Inside the hollow post of a towing arm, a gripper hangs on two tension springs, and a small wheel guides it. One removable part must carry the springs' upper ends and the wheel's outer guide plate.

Datum: midway between two 5.5 mm holes, 54 mm apart on a level line in the post's 4 mm web, on the web's inner face.

- Spring axes: 23 mm out from the web, 26 mm either side. Their 1.7 mm wire hooks hang 46 mm above the holes. The coils are 21 mm across.
- Guide plate: 30 mm wide, its inner face 40.5 mm from the web, hanging from this part.
- The wheel pushes the plate outward with up to 90 N, anywhere from 40 to 110 mm below the holes.
- The springs pull with up to 84 N together.
- Room: 76 mm between the post's sides; a moving link passes 58 mm above the holes.
- Screws go in from outside the post.
- 100 a year.

The springs and the guide plate both hang from a point out in front of the web, so the part is an angle: a leg against the web and a shelf above.

The guide wheel sizes it. At its lowest, 90 N acts about 159 mm below the shelf, which makes 14 N m. The shelf narrows to 30 mm where the guide plate joins it. In 5 mm sheet that neck sees 114 MPa; in 3 mm it would see 317 MPa. I use S355, laser cut and bent once.

The shelf is 66 mm wide over the springs, then steps in to the plate's width. A 7 mm hole on each spring axis leaves a 3.5 mm land at the side edge, and the spring's hook goes through the hole and round it. Two M5 threads in the leg take the screws, so nobody has to hold a nut inside the post. The shelf's top, 51 mm above the holes, clears the link.

The model, in CadQuery:

```python
"""Spring hanger. An angle: its shelf carries the springs and the keeper, which is the guide plate.

x points out from the web, z up. The brief's datum, midway between the web's two holes, lies at (-26, 0, -95).
"""

import cadquery as cq

SIDES = (-1, 1)
CHANNEL_T = 4
POST_FRONT = -30
WEB_SCREW_Y, HANGER_SCREW_H = 27, -95
HANGER_T = 5
HANGER_BEND = 7.5
HANGER_W = 66
HANGER_TOP = -44
KEEPER_W = 30
KEEPER_FOOT = -208
GUIDE_D = 40
GUIDE_PLAY = 0.5
SPRING_D = 21
SPRING_X = -3
SPRING_HOLE = 7
CARRIER_W = 56
CARRIER_T = 4


def mirrored(points):
    """Half an outline, and its mirror image across the x axis."""
    return points + [(x, -y) for x, y in reversed(points)]


WEB_IN = POST_FRONT + CHANNEL_T
WEB_SCREWS = [(s * WEB_SCREW_Y, HANGER_SCREW_H) for s in SIDES]
SPRING_Y = (CARRIER_W - CARRIER_T) / 2
SPRINGS = [(SPRING_X, s * SPRING_Y) for s in SIDES]
KEEPER_X = WEB_IN + GUIDE_D + GUIDE_PLAY

shoulder = SPRING_X + SPRING_D / 2
web_foot = HANGER_SCREW_H - 8
section = [
    (KEEPER_X, HANGER_TOP),
    (WEB_IN, HANGER_TOP),
    (WEB_IN, web_foot),
    (WEB_IN + HANGER_T, web_foot),
    (WEB_IN + HANGER_T, HANGER_TOP - HANGER_T),
    (KEEPER_X, HANGER_TOP - HANGER_T),
]
plan = [(WEB_IN, HANGER_W / 2), (shoulder, HANGER_W / 2), (shoulder, KEEPER_W / 2), (KEEPER_X, KEEPER_W / 2)]

angle = (
    cq.Workplane("XZ")
    .polyline(section)
    .close()
    .extrude(HANGER_W / 2, both=True)
    .edges("|Y and <X and >Z")
    .fillet(HANGER_BEND + HANGER_T)
    .edges(cq.selectors.NearestToPointSelector((WEB_IN + HANGER_T, 0, HANGER_TOP - HANGER_T)))
    .fillet(HANGER_BEND)
)

blank = (
    cq.Workplane("XY")
    .polyline(mirrored(plan))
    .close()
    .extrude(KEEPER_FOOT)
    .edges("|Z")
    .edges(cq.selectors.BoxSelector((shoulder - 1, -HANGER_W, KEEPER_FOOT - 1), (shoulder + 1, HANGER_W, 1)))
    .fillet(3)
)

web_holes = cq.Workplane("YZ", origin=(WEB_IN, 0, 0)).pushPoints(WEB_SCREWS).circle(5 / 2).extrude(HANGER_T)
spring_holes = (
    cq.Workplane("XY", origin=(0, 0, HANGER_TOP)).pushPoints(SPRINGS).circle(SPRING_HOLE / 2).extrude(-HANGER_T)
)

result = angle.intersect(blank).cut(web_holes).cut(spring_holes)
```
